Hood over a mower's air-cooled engine, opened daily. Sizes run forward from the hinge axis, sideways from the middle, and up from the flat top panel.
- The panel's opening runs from 41 to 709 mm forward and 262 mm to each side. From 567 mm the panel slopes down at 28 degrees, and the opening narrows to 165 mm.
- Foam strips, 3 mm thick, lie 285 mm to each side and should be squeezed to 2 mm.
- Hinges: 170 mm to each side, axis 7 mm up. Their leaves lie at 45 degrees, with M5 screws 30 mm apart, 26 mm from the axis.
- Snap-in latch in front: cut-out 26 × 72 mm.
- Two handles in front: M6, 117 mm apart.
- The engine's fan draws from above, its grille up to 9 mm below the panel; it wants 50 mm of free height.
- Height limit 139 mm; hand load 100 N.
- 400 a year.

Air and stiffness shape this hood. A flat top 48 mm above the panel leaves about 55 mm over the fan. From it six facets fold down, and each ends in a 10 mm lip. The lips stiffen the free edge, and along the sides they stop 2 mm above the panel, so they squeeze the foam as asked.

It is one blank of 1.5 mm DC01, laser cut and folded, with the corner seams welded. No press tool is needed.

Two hexagonal openings in the top, 418 × 134 mm each, lie over the engine and give 930 cm² before any mesh. Two more lie at the top's sides. Two openings in the front, and 27 slots in each flank, let air through when leaves cover the top.

The rear facet slopes at 45 degrees to take the hinge leaves flat. The front facet has the latch's cut-out, and the two beside it the handles' holes.

The model, in CadQuery:

```python
"""Hood. A flat top with six facets folded down from it, each with a lip; the corner seams are welded.
Forward is -y and up is +z; the hinge axis lies at y = 241, z = 568, and the flat top panel at z = 561."""

from math import degrees, tan
import cadquery as cq

SIDES = (1, -1)  # left, right
X, Y, Z = cq.Vector(1, 0, 0), cq.Vector(0, 1, 0), cq.Vector(0, 0, 1)
CLEAR = {5: 5.5, 6: 6.6}
SKIN = 1.5
HOOD_TOP, HOOD_X, HOOD_NOSE, HOOD_SHOULDER_Y, HOOD_REAR = 609, 250, (150, -423), -328, 195
HOOD_CHIN, HOOD_FLANK, HOOD_LIP, HOOD_BEND = (180, -502, 497), 36, 10, 5
HOOD_CENTRE_Y = -187
LONG_VENT_Y = 137
LONG_VENT = ((-137, -67), (137, -67), (209, 0), (137, 67), (-137, 67), (-209, 0))
SIDE_VENT = ((155, -38), (226, -110), (226, 110), (155, 38))
CHIN_VENT = ((36, -121), (158, -121), (141, -23), (99, -23), (80, -61), (36, -61))
FLANK_SLOTS, FLANK_SLOT_Y, FLANK_SLOT_PITCH = 27, -290, 16.3
HANDLE_AT = (57, -55)
HANDLE_ANGLE = 25.5
HANDLE_PITCH = 117
LATCH_Y = -82
HINGE_X = 170
HINGE_Y = 241
HINGE_Z = 568
HINGE_SCREW = (15, 26)


def both_sides(half):
    """The whole outline from its +x half."""
    return [*half, *((-p[0], *p[1:]) for p in reversed(half))]


def inset(corners, distances):
    """The corners of an anticlockwise polygon whose edges are moved in by these distances."""
    points = [cq.Vector(*p) for p in corners]
    inward = [Z.cross(b - a).normalized() for a, b in zip(points, points[1:] + points[:1])]
    moved = []
    for k, p in enumerate(points):
        w0, w1, s0, s1 = inward[k - 1], inward[k], distances[k - 1], distances[k]
        c = w0.dot(w1)
        q = p + (w0 * (s0 - c * s1) + w1 * (s1 - c * s0)) * (1 / (1 - c * c))
        moved.append((q.x, q.y))
    return moved


def window(plane, corners, radius, depth=3):
    """A cutter through the skin, with rounded corners."""
    return (
        cq.Workplane(plane)
        .workplane(offset=-depth)
        .polyline(corners)
        .close()
        .extrude(2 * depth)
        .edges(cq.selectors.ParallelDirSelector(plane.zDir))
        .fillet(radius)
    )


def folded(facets, out, t, r, folds, seam=0.2):
    """Sheet metal, t thick, behind flat facets with corners (x, y, z). The first facet faces `out`.
    Each pair in folds is bent back to the inside radius r; other shared edges are seams."""
    # The seams are welded shut and dressed; they are drawn as the brake leaves them
    loops = [list(f) for f in facets]

    def sides(loop):
        return list(zip(loop, loop[1:] + loop[:1]))

    def normal(loop):
        return sum((cq.Vector(a).cross(cq.Vector(b)) for a, b in sides(loop)), cq.Vector()).normalized()

    def local(plane, point):
        return plane.toLocalCoords(point).toTuple()[:2]

    if normal(loops[0]).dot(out) < 0:
        loops[0].reverse()
    for i, j in folds:
        if set(sides(loops[i])) & set(sides(loops[j])):
            loops[j].reverse()
    owner = {side: i for i, loop in enumerate(loops) for side in sides(loop)}
    normals, flats, solids = [normal(loop) for loop in loops], {}, []
    planes = [cq.Plane(loop[0], cq.Vector(loop[1]) - cq.Vector(loop[0]), n) for loop, n in zip(loops, normals)]

    for i, loop in enumerate(loops):  # each flat ends where its bends begin
        setbacks = []
        for a, b in sides(loop):
            j = owner.get((b, a))
            if j is None:
                setbacks.append(0)
                continue
            half = tan(normals[i].getAngle(normals[j]) / 2)
            bent = (i, j) in folds or (j, i) in folds
            setbacks.append((r + t) * half if bent else t * half + seam)
        ends = [planes[i].toWorldCoords(c) for c in inset([local(planes[i], cq.Vector(p)) for p in loop], setbacks)]
        flats.update(zip(sides(loop), zip(ends, ends[1:] + ends[:1])))

    corners = [{a: [flats[a, b][0]] for a, b in sides(loop)} for loop in loops]
    for i, j in folds:
        a, b = next(side for side in sides(loops[i]) if owner.get(side[::-1]) == j)
        (p, q), (q2, p2) = flats[a, b], flats[b, a]
        d, n = (cq.Vector(b) - cq.Vector(a)).normalized(), normals[i]

        def meets(corner):
            return sum(corner in side and (i, owner.get(side[::-1])) in folds for side in sides(loops[i])) > 1

        p, q = (
            p + d * (max(0, (p2 - p).dot(d)) + t * meets(a)),
            q + d * (min(0, (q2 - q).dot(d)) - t * meets(b)),
        )
        for corner, end, way in ((a, p, 1), (b, q, -1)):
            if meets(corner):  # a relief where two bends meet
                root, far = next(flats[side][::way] for side in sides(loops[j]) if side[way < 0] == corner)
                corners[j][corner] = [
                    root + d * (end - root).dot(d),
                    root + (far - root).normalized() * (2 * t),
                ][::way]
        length = (q - p).Length
        bend = (
            cq.Workplane(cq.Plane(p, d, d.cross(n)))
            .polyline([(0, 0), (length, 0), (length, -t), (0, -t)])
            .close()
            .revolve(degrees(n.getAngle(normals[j])), (0, -r - t), (1, -r - t))
        )
        solids.append(bend.val())

    for loop, plane, flat in zip(loops, planes, corners):
        shape = [local(plane, c) for p in loop for c in flat[p]]
        solids.append(cq.Workplane(plane).polyline(shape).close().extrude(-t).val())
    return cq.Workplane(obj=solids[0].fuse(*solids[1:]).clean())


CHIN_PLANE = cq.Plane((0, HOOD_NOSE[1], HOOD_TOP), X, (0, HOOD_CHIN[2] - HOOD_TOP, HOOD_NOSE[1] - HOOD_CHIN[1]))
CHEEK_EDGE = cq.Vector(HOOD_X, HOOD_SHOULDER_Y) - cq.Vector(*HOOD_NOSE)
CHEEK_PLANE = cq.Plane(
    (*HOOD_NOSE, HOOD_TOP),
    CHEEK_EDGE,
    (cq.Vector(*HOOD_CHIN) - cq.Vector(*HOOD_NOSE, HOOD_TOP)).cross(CHEEK_EDGE),
)
HINGE_LEAF = cq.Plane((0, HINGE_Y, HINGE_Z), (-1, 0, 0), (0, 1, 1))  # its y runs up the hood's back


def hinge_screws(y):
    return [(s * HINGE_X + k * HINGE_SCREW[0], y) for s in SIDES for k in SIDES]


LATCH_CUTOUT = 26, 72

low, n = HOOD_TOP - HOOD_FLANK, CHEEK_PLANE.zDir
top = both_sides([(*HOOD_NOSE, HOOD_TOP), (HOOD_X, HOOD_SHOULDER_Y, HOOD_TOP), (HOOD_X, HOOD_REAR, HOOD_TOP)])
rim = both_sides([
    HOOD_CHIN,
    (HOOD_X + HOOD_FLANK, HOOD_SHOULDER_Y + HOOD_FLANK * (n.z - n.x) / n.y, low),
    (HOOD_X + HOOD_FLANK, HOOD_REAR + HOOD_FLANK, low),
])
lip = [(x, y, z - HOOD_LIP) for x, y, z in rim]


def ring(a, b):
    return [[a[k - 1], a[k], b[k], b[k - 1]] for k in range(6)]


hood = folded(
    [top, *ring(top, rim), *ring(rim, lip)],
    Z,
    SKIN,
    HOOD_BEND,
    [*((0, k) for k in range(1, 7)), *((k, k + 6) for k in range(1, 7))],
)

crown = cq.Plane((0, HOOD_CENTRE_Y, HOOD_TOP), X, Z)
for s in SIDES:
    hood = hood.cut(window(crown, [(x, y + s * LONG_VENT_Y) for x, y in LONG_VENT], 3))
    hood = hood.cut(window(crown, [(s * x, y) for x, y in SIDE_VENT], 2))
    hood = hood.cut(window(CHIN_PLANE, [(s * x, y) for x, y in CHIN_VENT], 3))
    flank = cq.Plane((s * HOOD_X, 0, HOOD_TOP), Y * s, (s, 0, 1))
    hood = hood.cut(
        cq.Workplane(flank)
        .workplane(offset=-2)
        .pushPoints([(s * (FLANK_SLOT_Y + k * FLANK_SLOT_PITCH), -27) for k in range(FLANK_SLOTS)])
        .slot2D(34, 7, 90 - s * 24)
        .extrude(4)
    )

handle_holes = (
    cq.Workplane(CHEEK_PLANE)
    .transformed(rotate=(0, 0, HANDLE_ANGLE), offset=(*HANDLE_AT, -3))
    .pushPoints([(k * HANDLE_PITCH / 2, 0) for k in SIDES])
    .circle(CLEAR[6] / 2)
    .extrude(6)
)
hood = hood.cut(handle_holes).cut(handle_holes.mirror("YZ"))

latch = both_sides([(LATCH_CUTOUT[0] / 2, LATCH_Y + k * LATCH_CUTOUT[1] / 2) for k in (-1, 1)])
hood = hood.cut(window(CHIN_PLANE, latch, 2))
hood = hood.cut(
    cq.Workplane(HINGE_LEAF)
    .workplane(offset=-8)
    .pushPoints(hinge_screws(HINGE_SCREW[1]))
    .circle(CLEAR[5] / 2)
    .extrude(8)
)

result = hood
```
